The wrist housing of a welding robot swings in a fork and carries the turning tool flange; 300 a year. From the centre of the swing axis y (z up, tool downward), the fork leaves y = −74 to 62.

A reducer output, Ø74 with sixteen M3 threads on Ø64, ends at y = 30; its Ø90 case, fixed to the fork, reaches in to y = 33. A trunnion with a Ø22 spigot and four M3 screws (28 × 14 mm) meets y = −69. The flange turns about z in a 60 × 90 × 13 bearing from z = −125 to −112; a cap with a Ø95 register and twelve M4 screws clamps it. Its 82-tooth gear, Ø83.4, lies above, then a 60 × 72 × 8 seal. A pinion shaft stands 48 mm off, at y = −48, in 19 mm bearings from z = −98 to −21, with a Ø31 bevel wheel on top. A Ø17 bevel pinion drives the wheel through the hollow trunnion, and a 32 × 7 mm cover closes the room above them. An 18 mm torch lead passes along z. Peak torque is 56 N·m about y and 22 N·m about z.

This housing joins two crossed axes round an open cable path and has closed rooms for two gear pairs. I sand cast it in A356, since its weight loads every joint behind it.

A Ø112 barrel holds the flange's bearing and gear. From it an ear rises to the reducer on one side and a hollow stalk to the trunnion on the other. Between them the torch lead drops freely into the bore. Twelve M3 screws hold the ear to the reducer; the stalk blocks the driver at the lowest four places. At a 2 kN preload they carry 12 × 2,000 × 0.15 × 0.032 = 115 N·m by friction, against 56.

The spur gears' centres are fixed, so the bearing bores for flange and pinion shaft are cut from the same side in one set-up. The flange bearing's seat is 12.5 mm deep in a collar that also centres the cap, so 0.5 mm of the ring stands out to be clamped. Each gear room has its own grease inlet and outlet.

The model, in CadQuery:

```python
"""Wrist."""

import math
import cadquery as cq

PLAY, MILLED_PLAY = 0.03, 0.1  # come off a pilot that slides into a bored seat, or into a large milled one
BONDED = 0.02  # play of a ring that slides in with retaining compound
PITCH = {3: 0.5, 4: 0.7, 5: 0.8, 6: 1, 8: 1.25, 10: 1.5, 12: 1.5, 16: 2, 25: 1.5, 32: 1.5}  # M12, M25 and M32 are the fine threads of grease plugs and glands
CLEAR = {3: 3.4, 4: 4.5, 5: 5.5, 6: 6.6, 8: 9, 10: 11, 16: 17.5}


def polar(r, angle, at=(0, 0)):
    return at[0] + r * math.cos(math.radians(angle)), at[1] + r * math.sin(math.radians(angle))


def pilot_r(d):
    return (d - (PLAY if d <= 90 else MILLED_PLAY)) / 2


def circle_of(count, pcd, first=0, at=(0, 0)):
    return [polar(pcd / 2, first + k * 360 / count, at) for k in range(count)]


def corners(width, height, at=(0, 0)):
    return [(at[0] + i * width / 2, at[1] + j * height / 2) for i, j in ((1, 1), (-1, 1), (-1, -1), (1, -1))]


WAVE_D = 90
WAVE_OUTPUT = 74
WAVE_L = 32
WAVE_OUT_HOLES = circle_of(16, 64, 11.25)
WRIST_PINION, FLANGE_GEAR = (1, 14), (1, 82)  # module, teeth
SHIM = 0.3  # one sets each bevel gear to its mounting distance; it is picked from 0.1 to 0.5 in steps of 0.05, once the seats are gauged


def between(a, b):
    """Centre distance of two spur gears."""
    return a[0] * (a[1] + b[1]) / 2


WAVE_Y = 62
EAR_Y, EAR_R, EAR_SEAT, EAR_BOSS = (20, 44, 59), (51, 54), 23.5, (84, 3)
EAR_HOLES = [p for p in WAVE_OUT_HOLES if p[1] > -20]  # the stalk keeps drill and driver from the lowest four
COLUMN_Y, STALK_R, STALK_TOP, STALK_FACE = -between(WRIST_PINION, FLANGE_GEAR), 20.5, 22, -69
WRIST_R = 56
WRIST_Z = (-114, -80)
STALK, STALK_D = (0, COLUMN_Y), 2 * STALK_R - 0.5
WRIST_HOLES = circle_of(12, 102, 315)[:10] + [polar(STALK_R - 5, a, STALK) for a in (215, 325)]
WRIST_COLLAR_D, WRIST_COLLAR_Z = 95, -124.5
TRUNNION_HOLES = corners(28, 14)
SHAFT_BEARING, SHAFT_TOP, SHAFT_FOOT = (10, 19, 5), -22, -98
BEVEL_FLOOR = SHAFT_TOP - SHIM
FLANGE_BEARING, FLANGE_BEARING_Z = (60, 90, 13), -125
NECK_SEAL, NECK_SEAL_Z, NECK_TOP = (60, 72, 8), SHAFT_FOOT - 1.5, -91  # on the flange gear's neck; it shuts the gears off from the cable's bore
FLANGE_BORE = 45
BEND_MARK_TURN = 105
BEVEL_ROOM, GEAR_ROOM = 32, 85


def turned(profile, plane="XZ", origin=(0, 0, 0)):
    """A body of revolution about the plane's upright axis from (r, height) points."""
    return cq.Workplane(plane, origin=origin).polyline(profile).close().revolve(360, (0, 0, 0), (0, 1, 0))


def core_depth(m, depth):
    """How far the tap drill's full diameter goes under a thread of that depth."""
    return depth + 2.5 * PITCH[m]


def tap_drill(m):
    return round(m - PITCH[m] + 0.01, 1)


def tapped_hole(at, along, m, depth, bore=0):
    """A tapped hole in any direction; bore: how far it is drilled on."""
    r, core = m / 2, tap_drill(m) / 2
    low, point = bore or core_depth(m, depth), 118 if bore else 140  # a long passage takes a twist drill
    hole = turned([(0, -0.5), (r, -0.5), (r, depth), (core, depth), (core, low), (0, low + core / math.tan(math.radians(point / 2)))])
    return hole.val().moved(cq.Location(cq.Plane(origin=at, normal=along)))


def wrist_face():
    """The barrel from below, with the lobe over the pinion."""
    blend = 9
    big, small = WRIST_R + blend, STALK_R + blend
    # centre of the hollow blend between barrel and lobe
    y = (big**2 - small**2 + COLUMN_Y**2) / (2 * COLUMN_Y)
    x = math.sqrt(big**2 - y**2)
    x1, y1 = x * WRIST_R / big, y * WRIST_R / big
    x2, y2 = x * STALK_R / small, COLUMN_Y + (y - COLUMN_Y) * STALK_R / small
    dx, dy = x1 + x2 - 2 * x, y1 + y2 - 2 * y
    xm, ym = x + blend * dx / math.hypot(dx, dy), y + blend * dy / math.hypot(dx, dy)
    return (
        cq.Workplane("XY", origin=(0, 0, WRIST_Z[0]))
        .moveTo(x1, y1)
        .threePointArc((0, WRIST_R), (-x1, y1))
        .threePointArc((-xm, ym), (-x2, y2))
        .threePointArc((0, COLUMN_Y - STALK_R), (x2, y2))
        .threePointArc((xm, ym), (x1, y1))
        .close()
    )


# barrel, collar and stalk
wrist = wrist_face().extrude(WRIST_Z[1] - WRIST_Z[0]).faces(">Z").edges().fillet(2)
collar = cq.Workplane("XY", origin=(0, 0, WRIST_COLLAR_Z)).circle(pilot_r(WRIST_COLLAR_D)).extrude(WRIST_Z[0] - WRIST_COLLAR_Z)
stalk = cq.Workplane("XY", origin=(*STALK, WRIST_Z[1] - 4)).circle(STALK_D / 2).extrude(STALK_TOP - WRIST_Z[1] + 4)

# web between the barrel and the ear, rounded at its foot
web_y = EAR_Y[0] + EAR_BOSS[1]
web = (
    cq.Workplane("XY", origin=(0, 0, WRIST_Z[1] - 4))
    .polyline([(-31, web_y), (31, web_y), (22, 45), (-22, 45)])
    .close()
    .extrude(-30 - WRIST_Z[1] + 4)
    .edges("|Z").edges("<Y").fillet(5)
    .edges("|Z").edges(">Y").fillet(8)
)
wrist = (
    wrist.union(collar)
    .union(stalk)
    .union(web)
    .edges(cq.selectors.BoxSelector((-32, web_y - 1, WRIST_Z[1] - 1), (32, 46, WRIST_Z[1] + 1), boundingbox=True))
    .fillet(2.5)
)

# trunnion and ear
trunnion = cq.Workplane("XZ", origin=(0, COLUMN_Y, 0)).circle(STALK_R + 0.5).extrude(COLUMN_Y - STALK_FACE)
ear = cq.Workplane("XZ", origin=(0, EAR_Y[1] + 1, 0)).circle(EAR_R[0]).extrude(EAR_Y[1] + 1 - web_y).faces("<Y").edges().fillet(2)
ear_boss = cq.Workplane("XZ", origin=(0, EAR_Y[1], 0)).circle(EAR_BOSS[0] / 2).extrude(EAR_Y[1] - EAR_Y[0]).faces("<Y").edges().fillet(1.5)
ear_rim = cq.Workplane("XZ", origin=(0, EAR_Y[2], 0)).circle(EAR_R[1]).extrude(EAR_Y[2] - EAR_Y[1]).faces("<Y").edges().fillet(2)
wrist = wrist.union(trunnion).union(ear).union(ear_boss).union(ear_rim)

# seats of the flange's bearing, gear and neck seal, and the cable's bore
bearing_r, bearing_top = FLANGE_BEARING[1] / 2, FLANGE_BEARING_Z + FLANGE_BEARING[2]
seal_r, seal_top = NECK_SEAL[1] / 2, NECK_SEAL_Z + NECK_SEAL[2]
neck_r = NECK_SEAL[0] / 2 + 1
wrist = wrist.cut(turned([
    (0, WRIST_COLLAR_Z),
    (bearing_r + 0.5, WRIST_COLLAR_Z),
    (bearing_r, WRIST_COLLAR_Z + 0.5),
    (bearing_r, bearing_top),
    (GEAR_ROOM / 2, bearing_top),
    (GEAR_ROOM / 2, NECK_SEAL_Z),
    (seal_r + 0.5, NECK_SEAL_Z),
    (seal_r, NECK_SEAL_Z + 0.5),
    (seal_r, seal_top),
    (neck_r, seal_top),
    (neck_r, NECK_TOP + 4),
    (FLANGE_BORE / 2, NECK_TOP + 4),
    (FLANGE_BORE / 2, WRIST_Z[1] + 2),
    (0, WRIST_Z[1] + 2),
]))

# room of the bevel gears, and the shaft's bore
shaft_r = (SHAFT_BEARING[1] + BONDED) / 2
wrist = wrist.cut(turned([
    (0, STALK_TOP),
    (BEVEL_ROOM / 2 + 0.5, STALK_TOP),
    (BEVEL_ROOM / 2, STALK_TOP - 0.5),
    (BEVEL_ROOM / 2, BEVEL_FLOOR),
    (shaft_r + 0.3, BEVEL_FLOOR),
    (shaft_r, BEVEL_FLOOR - 0.3),
    (shaft_r, WRIST_COLLAR_Z),
    (0, WRIST_COLLAR_Z),
], origin=(*STALK, 0)))

# seat of the wave gear in the ear
wave_floor = WAVE_Y - WAVE_L
wrist = wrist.cut(turned([
    (0, EAR_Y[2]),
    ((WAVE_D + 3) / 2, EAR_Y[2]),
    ((WAVE_D + 3) / 2, wave_floor + 2),
    (WAVE_OUTPUT / 2 + 0.5, wave_floor + 2),
    (WAVE_OUTPUT / 2, wave_floor + 1.5),
    (WAVE_OUTPUT / 2, wave_floor),
    (0, wave_floor),
], "XY"))

# bore of the trunnion
wrist = wrist.cut(turned([
    (0, STALK_FACE),
    (11.5, STALK_FACE),
    (11, STALK_FACE + 0.5),
    (11, COLUMN_Y - 10),
    (0, COLUMN_Y - 10),
], "XY"))

# screws of the wave gear's output
wrist = (
    wrist.copyWorkplane(cq.Workplane("XZ", origin=(0, EAR_Y[0], 0)))
    .pushPoints(EAR_HOLES)
    .cboreHole(CLEAR[3], 7, EAR_SEAT - EAR_Y[0], wave_floor - EAR_Y[0])
)

# tapped holes
holes = [tapped_hole((x, y, WRIST_Z[0]), (0, 0, 1), 4, 10) for x, y in WRIST_HOLES]
holes += [tapped_hole((x, STALK_FACE, z), (0, 1, 0), 3, 7) for x, z in TRUNNION_HOLES]
for a in (0, 120):  # in and out of the room of the flange's gear and bearing, each midway between two screws of the cap
    holes.append(tapped_hole((*polar(WRIST_R, a), -105), (*polar(-1, a), 0), 6, 10.5, 15))
for a, z in ((0, -16), (180, 11)):  # sealed bearings shut off the bevel gears' room: in under the wheel, out over the pinion
    holes.append(tapped_hole((*polar(STALK_D / 2, a, STALK), z), (*polar(-1, a), 0), 6, 8))
mark_x, mark_z = polar(EAR_R[1], BEND_MARK_TURN)
holes.append(tapped_hole((mark_x, sum(EAR_Y[1:]) / 2, mark_z), (-mark_x, 0, -mark_z), 5, 10))
for hole in holes:
    wrist = wrist.cut(cq.Workplane(obj=hole))

result = wrist
```
